A walking toy's boot has to stay level while its thigh swings. This link does that job: it runs inside the hollow thigh, behind hip and knee, and ties the boot to the trunk.

It turns on two parallel steel pins, both 4 mm across. The upper is fixed in the trunk and the lower in the boot, 51 mm below. Each pin sees ±12°, once or twice a second, without upkeep.

At the lower pin the link runs between two cheeks 5.4 mm apart. The boot's rear wall leaves 4 mm behind that pin's centre. In the thigh, 10 mm below the upper pin, the link passes a notch 5.8 mm wide.

A stalled boot pushes 5 N at the floor, 91 mm below the knee. The lower pin is 16 mm behind the knee, so the link sees 28 N, pulling or pushing. Any slack at the pins shows as a nodding boot. Each toy has two links; make 120,000 a year.

Strength is not the problem here: 28 N on the 16 mm² beside a pin is 1.8 MPa. What matters is the 51 mm between the eyes and the play on the pins, because both tilt the boot. I choose nylon with 30 % glass. It is stiff, and changes length less with damp than plain nylon.

The bores are 4.08 mm, so each pin has 0.08 mm of play. Chamfers of 0.5 mm at both ends help the pins in. The link is 5 mm thick, which leaves 0.4 mm in all between the cheeks. The eyes have a radius of 3.7 mm to clear the boot's rear wall.

Between the eyes the bar is 5 mm wide, with a groove 1.4 mm deep along each face. The grooves leave a 2.2 mm web, so the bar cools evenly and stays straight. The mould parts through the middle, and the link fits either leg and either way round.

The part in FreeCAD (millimetres):

```python
"""Leg link. With the thigh it makes a parallelogram that keeps the boot upright."""

import math
import FreeCAD as App
import Part
from FreeCAD import Vector

DRAFT = 1
CLOSE = 0.08  # play on the steel pins, kept small because it lets the boot nod
KNEE_Z, HIP_Z = 91, 142
LINK_PIN = 4
LINK_WIDE = 5
LINK_EYE = 3.7


def tan(degrees):
    return math.tan(math.radians(degrees))


def polar(centre, radius, degrees):
    return centre[0] + radius * math.cos(math.radians(degrees)), centre[1] + radius * math.sin(math.radians(degrees))


def oblong(x, y0, y1, z0, z1, radius, grow=0):
    """A rounded rectangle across X, grown all round."""
    centres = [(y1 - radius, z1 - radius), (y0 + radius, z1 - radius), (y0 + radius, z0 + radius), (y1 - radius, z0 + radius)]
    corners = [[Vector(x, *polar(c, radius + grow, 90 * k + a)) for a in (0, 45, 90)] for k, c in enumerate(centres)]
    edges = []
    for corner, following in zip(corners, corners[1:] + corners[:1]):
        edges.append(Part.Arc(*corner).toShape())
        edges.append(Part.LineSegment(corner[2], following[0]).toShape())
    return Part.Wire(edges)


def link_outline(x, inset=0):
    """Two eyes joined by a straight bar, across X."""
    eye, side = LINK_EYE - inset, half - inset
    neck = math.sqrt(eye**2 - side**2)
    a, b = Vector(x, side, -neck), Vector(x, -side, -neck)
    c, d = Vector(x, -side, neck - length), Vector(x, side, neck - length)
    return Part.Wire([
        Part.Arc(a, Vector(x, 0, eye), b).toShape(),
        Part.LineSegment(b, c).toShape(),
        Part.Arc(c, Vector(x, 0, -length - eye), d).toShape(),
        Part.LineSegment(d, a).toShape(),
    ])


def countersink(at, d, way, size):
    """The chamfer at the mouth of a hole that runs in toward way."""
    return Part.makeCone(d / 2 + size, d / 4, size + d / 4, at, Vector(way, 0, 0))


length, half = HIP_Z - KNEE_Z, LINK_WIDE / 2
inset = half * tan(DRAFT)
link = Part.makeLoft([link_outline(-half, inset), link_outline(0), link_outline(half, inset)], True, True)

for way in (1, -1):
    floor = oblong(way * 1.1, -0.9, 0.9, 6 - length, -6, 0.8)
    mouth = oblong(way * 3, -0.9, 0.9, 6 - length, -6, 0.8, (3 - 1.1) * tan(2))
    link = link.cut(Part.makeLoft([mouth, floor], True, True))

for z in (0, -length):
    link = link.cut(Part.makeCylinder((LINK_PIN + CLOSE) / 2, 6, Vector(-3, 0, z), Vector(1, 0, 0)))
    for way in (1, -1):
        link = link.cut(countersink(Vector(way * half, 0, z), LINK_PIN, -way, 0.5))

result = link
Part.show(result)
```
